In the nose of a toy quadcopter a 3 mm white LED needs a window that glows when lit, looks dark when off and survives a 10 N finger push. Measured along the LED's axis from the nose's front face, the LED's tip stands 0.6 mm ahead and its 3.8 mm flange begins 3.6 mm behind; two housing halves, meeting on the axis, leave a 6.2 mm round opening, with their wall's inner face up to 1.45 mm behind and two 1 mm wide support ribs 2.6 mm behind, 3 mm to either side of the axis. These ABS ribs are 1.8 mm deep along the axis, 1.1 x 1.9 mm at the foot, and stand free on the lower half's floor, 4.9 mm tall, ending level with the axis. The yearly need is 200,000.

Smoked polycarbonate hides the LED when it is off, passes its light when on and is tough enough for a finger. A polished mould gives the clear surface directly.

The visible part is 6 mm across and bulges 1.8 mm. Behind the wall a flange 7.4 mm across overlaps the opening by 0.6 mm all round, so the lens cannot fall out. At 1 mm thick, the flange fits between wall and ribs with 0.1 mm of play at the ribs and at least 0.05 mm at the wall, and closing the housing traps it without glue or clips. A push goes through the flange into the ribs' upper ends. At 10 N each rib takes 5 N, which gives 5 x 4.9 / 0.66 = 37 MPa at its foot, a little under the yield of ABS at about 40 MPa. With a modulus of 2200 MPa and a section of 1 x 1.8³ / 12 = 0.486 mm⁴, its end bends back by 5 x 4.9³ / (3 x 2200 x 0.486) = 0.18 mm. With the 0.1 mm of play, the lens moves back 0.28 mm.

The bore is 3.2 mm wide and ends in a rounded crown 0.4 mm ahead of the LED. That leaves 0.8 mm of plastic at the tip. A gap of 0.2 mm would keep the two apart only at rest: the 10 N push moves the lens 0.08 mm farther than that, and would press it on the LED and its solder joints. The gap of 0.4 mm keeps the lens 0.12 mm off the LED under the push. The gate goes on the flange, where its mark is hidden.

The part in FreeCAD (millimetres):

```python
"""Nose lens."""

import math

import FreeCAD as App
import Part
from FreeCAD import Vector

PLAY = 0.2  # running play of moulded pieces
LENS_D, LENS_BULGE = 6, 1.8
LENS_NECK, LENS_FLANGE_D, LENS_FLANGE_T = 1.5, 7.4, 1
LED_D = 3


def make_nose_lens():
    """Its axis is z, which points out of the nose; the LED stands free in its bore, and the body's halves hold its flange."""
    r, back, bore = LENS_D / 2, -LENS_NECK - LENS_FLANGE_T, (LED_D + PLAY) / 2
    ball = (r**2 + LENS_BULGE**2) / (2 * LENS_BULGE)

    def arc_point(radius, top, angle):
        return Vector(radius * math.sin(angle), 0, top - radius + radius * math.cos(angle))

    sides = Part.makePolygon([
        Vector(bore, 0, -0.6),
        Vector(bore + 0.02, 0, back + 0.3),
        Vector(bore + 0.3, 0, back),
        Vector(LENS_FLANGE_D / 2, 0, back),
        Vector(LENS_FLANGE_D / 2, 0, -LENS_NECK),
        Vector(r, 0, -LENS_NECK),
        Vector(r, 0, 0),
    ])
    front = Part.Arc(Vector(r, 0, 0), arc_point(ball, LENS_BULGE, math.asin(r / ball) / 2), Vector(0, 0, LENS_BULGE))
    axis = Part.LineSegment(Vector(0, 0, LENS_BULGE), Vector(0, 0, bore - 0.6))
    dome = Part.Arc(Vector(0, 0, bore - 0.6), arc_point(bore, bore - 0.6, math.pi / 4), Vector(bore, 0, -0.6))  # 0.4 ahead of the LED, as a finger's push moves the lens back 0.28
    profile = Part.Wire(sides.Edges + [front.toShape(), axis.toShape(), dome.toShape()])
    return Part.Face(profile).revolve(Vector(0, 0, 0), Vector(0, 0, 1), 360)


result = make_nose_lens()
Part.show(result)
```
